A small instrument cover turns on two pins, one pushed in from each side. This part joins their inner ends. Datum: the middle of the hinge axis, in mm.

- The pins are 4 across and end 1 from the middle. They are locked at their outer ends and do not turn.
- It must hold both ends in line without play, and let a pin be pulled out for service.
- Two arms of the cover's inner frame swing round the pins. Their inner faces are at least 9.7 from the middle on each side, and must not rub on this part.
- The cover's own wall curls round the hinge, 3.9 from its axis at the nearest, and must not rub on this part either.
- Two thin lamp leads, 0.8 across, lie over it and slide a little each time the cover swings through 147°. They must not chafe.
- The load is only the cover's weight, about 0.5 N.
- 2,000 a year.

The leads need a smooth surface and the pins a springy grip. Acetal gives both. A plain round part in this number is turned from bar, drilled and parted off in one set-up, without a mould.

The sleeve is 15 mm long. It covers 6.5 mm of each pin and stays at least 2.2 mm clear of the arms at both ends.

The bore is 3.9 mm for 4 mm pins. That holds the pins without play, but a closed ring holds them too tightly for one to be pulled. It stretches by 0.1 / 3.9, about 2.6 %, and with acetal at 2,800 MPa presses with about 30 MPa on π × 4 × 6.5 = 82 mm² of each pin. At a friction of 0.2 a pin then takes some 480 N to move, and still about 240 N once the acetal has relaxed by half. The sleeve therefore has a slit 1 mm wide along its whole length, collar included, sawn after turning and fitted facing down, away from the leads. It bends open instead of stretching. To bend 6.5 mm of its wall from a mean radius of 2.63 to 2.68 mm takes 2,800 × (6.5 × 1.35³ / 12) × 0.05 / 2.63² = 27 N mm. Lips and back then press on the pin with some 50 N in all, and at the same friction it comes out with about 10 N. Outside it measures 6.6 mm, which leaves a wall of 1.35 mm.

A collar 7.4 mm across and 2 mm wide stands at the middle. Opened by the pins, it reaches at most 3.75 mm from the axis and clears the cover's wall by 0.15 mm.

The model, in OpenSCAD:

```openscad
// Hinge sleeve. z runs along the hinge axis from one end of the sleeve; the brief's datum, the middle, is at z = 7.5. y points down.

$fn = 96;

sleeve_d = 6.6;
sleeve_l = 15;
sleeve_bore = 3.9;
collar_d = 7.4;
collar_l = 2;
slit_w = 1;  // the sleeve bends open here, so that a pin can be pulled out

eps = 0.01;

difference() {
    union() {
        cylinder(d = sleeve_d, h = sleeve_l);
        translate([0, 0, (sleeve_l - collar_l) / 2])
            cylinder(d = collar_d, h = collar_l);
    }
    translate([0, 0, -eps])
        cylinder(d = sleeve_bore, h = sleeve_l + 2 * eps);
    // slit, through the lower wall only
    translate([-slit_w / 2, 0, -eps])
        cube([slit_w, collar_d, sleeve_l + 2 * eps]);
}
```
